- Top cover of a palm-sized camera quadcopter, and upper half of its camera's bearings. 200,000 a year.
- Datum, mm: ground under the centre of the four rotors, nose toward -y.
- Frame: rim at z = 18.5, 21 wide, tail at y = 42. Crosswalls end at x = ±9.5, just above the rim. Ahead of y = -32.8 go two prongs, to y = -36.8, inside x = ±7.2, and tongues below z = 10.2. Beside the cover, four guard rings, 18 to 21 in radius about (±28, ±19.5), and the waist between the two on each side lie flush with the rim.
- Screws 1.4 x 4 come from below: at (±8.2, -29.6), heads seated at z = 17.6, and at (0, 36), seated at z = 15 under a deck 0.95 thick with a collar 3.2 inside.
- Camera: 3 mm axles along x at y = -34, z = 18.5, ending at ±7.4, between faces at x = ±6. O-rings 2.8 x 1 on the axles are squeezed to 0.8 against these faces and hold the tilt. Lugs behind it sweep a radius of 7.1 within x = ±4.9. The lens reaches y = -44.2 when level, and tilts 90° down; on the way, at about 25°, its upper edge reaches y = -45.2.
- Button: 5.5 across at (0, 20), top at z = 27.
- Electronics reach z = 28.
- Blade tips sweep 16.3 about (±28, ±19.5).
- Loads: 50 N upward from the axles; nose-first crashes.

The cover must be light and take knocks, so it is moulded in polypropylene with walls of 0.8 to 1 mm, drawn straight up from its rim.

Its flanks stay at x = ±10.5, which leaves 28 - 16.3 - 10.5 = 1.2 mm to the blades. Only their foot spreads to x = ±11.6, onto the guard rings and waists, and it keeps 18.1 mm from the rotors' axes. The roof rises to z = 31.4 over the electronics and falls toward the tail. The inner walls sit about 0.1 mm outside the frame's crosswalls, which centre the cover.

At the nose two cheeks reach down past the rim and enclose the frame's prongs. Their tips are the bumpers, and end at y = -46, 0.8 mm ahead of the lens at its furthest. If they ended at y = -43, they would be 1.2 mm behind the level lens and 2.2 mm behind the lens at 25° down, so that it would take a nose-first crash before them. They make the aircraft 88 mm long, 1.8 mm more than to the level lens. To reach so far, the cheeks keep one section for 3 mm beside the axles, which leaves two faint creases across their tops. They stand 6 mm from the lens's axis and at most 5 mm ahead of its glass, outside a view of 90°. Solid, they would be about 4 mm thick, about four times the walls that feed them, and would sink and hold voids. So they are hollowed from below, to walls of 0.7 to 1.1 mm at the sides and top, and 1.6 mm in front, which thin to an edge at the foot, where the chin curves up. That leaves the mould's core 1.4 mm wide at its front, where walls of 1.2 mm all round would leave it 0.5 mm. A thin rib at y = -39.3 parts these hollows, which stay open below, from those that the frame's tongues close. Half-round seats of 3.3 mm close over the axles. At 25 N each, on 3 x 0.8 mm, they bear about 10 MPa. Chamfers at the rim lead in the soft rings on the axles.

An opening up to z = 22.7 lets the lugs and the ribbon through. Three bosses with 1.1 mm pilots take the screws, and a 6.1 mm hole clears the button.

The model, in CadQuery:

```python
"""Shell."""

import math
import cadquery as cq

ROTOR_X, ROTOR_Y = 28, 19.5
SEAM = 18.5  # top of the rings, rim of the shell and axis of the camera
BELLY = 3
CHIN = 9
DRAFT = 0.6
PP_WALL = 0.8
FLOOR = 0.95
HALF = 10.5
TAIL = 42
WIDEST, CROWN = 18, 0.3
BODY_ROWS = [
    (-43, 7.9, 7.3, 21, 15.5, 2), (-42.8, 8.3, 7.4, 23, 13.25, 2.9), (-42.4, 8.7, 7.4, 24.4, 11.9, 3.5), (-41.6, 9.2, 7.5, 26.2, 10.5, 4.2),
    (-40.2, 9.8, 7.5, 28.1, 9.5, 4.7), (-38, 10.25, 7.5, 29.7, 9.1, 5), (-35, 10.45, 7.4, 30.6, CHIN, 5), (-31, HALF, 7.3, 30.9, CHIN, 5),
    (-26, HALF, 7.3, 31.1, CHIN, 5), (-19, HALF, 7.3, 31.1, CHIN, 5), (-10, HALF, 7.3, 30.7, CHIN, 5), (0, HALF, 7.3, 29.8, CHIN, 5),
    (10, HALF, 7.3, 28.4, CHIN, 5), (19, HALF, 7.3, 26.8, CHIN, 4.8), (26, HALF, 7.3, 25.2, CHIN, 4.4), (31, HALF, 7.3, 23.9, CHIN, 3.9),
    (35, HALF, 7.3, 22.7, CHIN, 3.3), (37.7, 10.25, 7.2, 21.8, CHIN, 2.8), (39.5, 9.4, 6.8, 21.1, CHIN, 2.3), (41, 7.8, 5.9, 20.6, CHIN, 2),
    (41.7, 6.3, 4.9, 20.3, CHIN, 1.8), (TAIL, 4.8, 3.8, 20.1, CHIN, 1.6)]
FORK_X, FORK_Y, FORK_EDGE = 5.9, -28, 0.4  # half the gap between the cheeks at their foot, its root, and the radius of its edges
CHEEK_Y, PRONG_Y, POCKET_Y = -32.8, -36.9, -39.3  # where the shell's cheeks, the axle prongs and the hollows over the frame's tongues end
STRETCH_Y, STRETCH = -33.2, 3  # where the cheeks are drawn out, and how far, to bring the bumpers ahead of the lens
BUMPER_Y = -44.5  # where the hollows in the cheeks' tips end, behind the bumpers' front walls
COVE = 1.1
RING_IN = 18
TILT_Y = -34
AXLE_D = 3
AXLE_END = 7.4
ORING_D = 2.8
ORING_LEAD = 0.4
LINTEL = 22.7
PACK_TOP = 12.7
PACK_PLAY = 0.2
RAIL_LOW = PACK_TOP + PACK_PLAY
RAIL_TOP = RAIL_LOW + PP_WALL
HOOK_TOP = RAIL_TOP + PACK_PLAY + PP_WALL
DECK_LOW = HOOK_TOP + 0.3
DECK_TOP = DECK_LOW + FLOOR
PILOT = 1.1
BOSS_R = 1.5
WELLS = [(8.2, -29.6), (-8.2, -29.6)]
TAIL_SCREW = (0, 36)
BUTTON_Y = 20
BUTTON_D = 5.5


def rise(height, angle=DRAFT):
    return abs(height) * math.tan(math.radians(angle))


def block(x0, x1, y0, y1, z0, z1, draft=DRAFT, radius=0):
    """A box with these sizes at z0, which the draft widens toward z1."""
    grow = rise(z1 - z0, draft)
    plan = cq.Sketch().rect(x1 - x0 + 2 * grow, y1 - y0 + 2 * grow)
    if radius:
        plan = plan.vertices().fillet(radius + grow)
    wide_end = cq.Plane(origin=((x0 + x1) / 2, (y0 + y1) / 2, z1), xDir=(1, 0, 0), normal=(0, 0, z0 - z1))
    return cq.Workplane(wide_end).placeSketch(plan).extrude(abs(z1 - z0), taper=draft)


def section(y, half, crease, top, bottom, shoulder, lean):
    """Across the body: a crown between two creases, soft shoulders, drafted flanks and rounded lower edges."""
    def at(x, z):
        return cq.Vector(x, y, z)

    edge = min(1.6, (WIDEST - bottom) / 2)
    foot = half - lean * rise(WIDEST - bottom - edge, 1)
    edges = [cq.Edge.makeBezier([at(-crease, top), at(0, top + 2 * CROWN), at(crease, top)]),
             cq.Edge.makeLine(at(edge - foot, bottom), at(foot - edge, bottom))]
    for s in (1, -1):
        edges += [cq.Edge.makeBezier([at(s * crease, top), at(s * (half - 0.1 * (half - crease)), top - 0.45 * shoulder),
                                      at(s * (half - rise(top - shoulder - WIDEST, 1)), top - shoulder), at(s * half, WIDEST)]),
                  cq.Edge.makeLine(at(s * half, WIDEST), at(s * foot, bottom + edge)),
                  cq.Edge.makeBezier([at(s * foot, bottom + edge), at(s * (foot - 0.05), bottom), at(s * (foot - edge), bottom)])]
    return cq.Wire.assembleEdges(edges)


def skin(wall=0):
    """The outside of the body before its cheeks are drawn out, or with a wall the room inside it afterwards, open downward."""
    if not wall:
        return cq.Workplane(obj=cq.Solid.makeLoft([section(*row, 1) for row in BODY_ROWS]))
    sections = []
    for before, (y, half, crease, top, _, shoulder), after in zip(BODY_ROWS[2:], BODY_ROWS[3:-2], BODY_ROWS[4:]):
        across, down = (wall * math.hypot(1, (after[k] - before[k]) / (after[0] - before[0])) for k in (1, 3))
        sections.append(section(y - STRETCH * (y < STRETCH_Y), half - 1.1 * across - 0.15 * (y < CHEEK_Y + 1), crease - across / 2, top - down, BELLY, shoulder - 0.7 * down, -0.7))
    return cq.Workplane(obj=cq.Solid.makeLoft(sections))


def fork_gap(grow=0):
    """The gap between the cheeks, which widens upward."""
    return block(-FORK_X - grow, FORK_X + grow, -50, FORK_Y - 0.1 + grow, CHIN - 0.5, 33, radius=0.6 + grow)


def cove():
    """The blend from the left flank onto the rings and their waist."""
    rings = (
        cq.Workplane("XY", origin=(0, 0, SEAM - 1))
        .pushPoints([(ROTOR_X, ROTOR_Y), (ROTOR_X, -ROTOR_Y)])
        .circle(RING_IN + 0.1)
        .extrude(3)
    )
    return (
        cq.Workplane("XZ")
        .moveTo(HALF - 0.5, SEAM)
        .lineTo(HALF + COVE, SEAM)
        .lineTo(HALF + COVE, SEAM + 0.25)
        .radiusArc((HALF - 0.1, SEAM + COVE + 0.3), 1.3 * COVE)
        .lineTo(HALF - 0.5, SEAM + COVE + 0.3)
        .close()
        .extrude(-CHEEK_Y - 0.5, both=True)
        .cut(rings)
    )


def o_ring_lead_ins():
    """Chamfers on both sides of the seam, which squeeze the O-rings as camera and shell go in."""
    face = FORK_X + rise(SEAM - CHIN + 0.5)
    return (
        cq.Workplane("XZ", origin=(0, TILT_Y, 0))
        .polyline([(face - 0.2, SEAM - ORING_LEAD - 0.5), (face + ORING_LEAD, SEAM), (face - 0.2, SEAM + ORING_LEAD + 0.5)])
        .close()
        .extrude((ORING_D + 2.2) / 2, both=True)
        .mirror("YZ", union=True)
    )


def bumpers(body, ahead):
    """What the box ahead holds of the body's cheeks, moved forward, with their section at STRETCH_Y drawn out behind."""
    tips = body.intersect(ahead)
    for face in tips.faces(">Y").vals():
        tips = tips.union(cq.Solid.extrudeLinear(face, cq.Vector(0, STRETCH, 0)))
    return tips.translate((0, -STRETCH, 0))


def axle_seats():
    return cq.Workplane("YZ", origin=(0, TILT_Y, SEAM)).circle(AXLE_D / 2 + 0.15).extrude(AXLE_END + 0.3, both=True)


room = (
    skin(PP_WALL)
    .cut(fork_gap(PP_WALL))
    .cut(block(-12, 12, -50, BUMPER_Y, CHIN - 0.5, 33))  # the bumpers' front walls
    .cut(block(-12, 12, POCKET_Y - 0.5, POCKET_Y, CHIN - 0.5, 33))  # a rib between the bumpers' hollows and those over the frame's tongues
)

well_y = WELLS[0][1]
bosses = (
    block(FORK_X + 0.5, HALF, well_y - BOSS_R + 0.15, well_y + BOSS_R - 0.15, SEAM, 33)
    .mirror("YZ", union=True)
    .union(cq.Solid.makeCone(BOSS_R, BOSS_R + rise(33 - DECK_TOP), 33 - DECK_TOP, cq.Vector(*TAIL_SCREW, DECK_TOP)))
    .intersect(skin(PP_WALL / 2))
)

shell = (
    skin()
    .cut(fork_gap())
    .edges()
    .filter(lambda e: abs(e.Center().x) < FORK_X + 0.3 and e.Center().y < FORK_Y + 0.5)
    .filter(lambda e: e.BoundingBox().zlen < SEAM)  # all but its upright inner corners
    .fillet(FORK_EDGE)
)
ahead = block(-15, 15, -50, STRETCH_Y, 0, 35, draft=0)
tips = bumpers(shell, ahead)  # after the fillets, which need the loft as it is
shell = (
    shell.cut(ahead)
    .union(tips)
    .union(cove().mirror("YZ", union=True))
    .cut(block(-15, 15, CHEEK_Y, 50, SEAM, 0))
    .cut(room)
    .cut(block(-7.3, 7.3, PRONG_Y, -30, SEAM, 0))  # room for the frame's prongs
    .cut(block(-5.2, 5.2, FORK_Y - 1, FORK_Y + 1.5, LINTEL, SEAM - 1))  # way for ribbon and lugs, and for warm air
    .cut(axle_seats())
    .cut(o_ring_lead_ins())
    .union(bosses)
    .cut(cq.Workplane("XY", origin=(0, 0, SEAM)).pushPoints(WELLS).circle(PILOT / 2).extrude(9.5))
    .cut(cq.Workplane("XY", origin=(*TAIL_SCREW, DECK_TOP)).circle(PILOT / 2).extrude(5.5))
    .cut(cq.Workplane("XY", origin=(0, BUTTON_Y, 22)).circle(BUTTON_D / 2 + 0.3).extrude(8))
)

result = shell
```
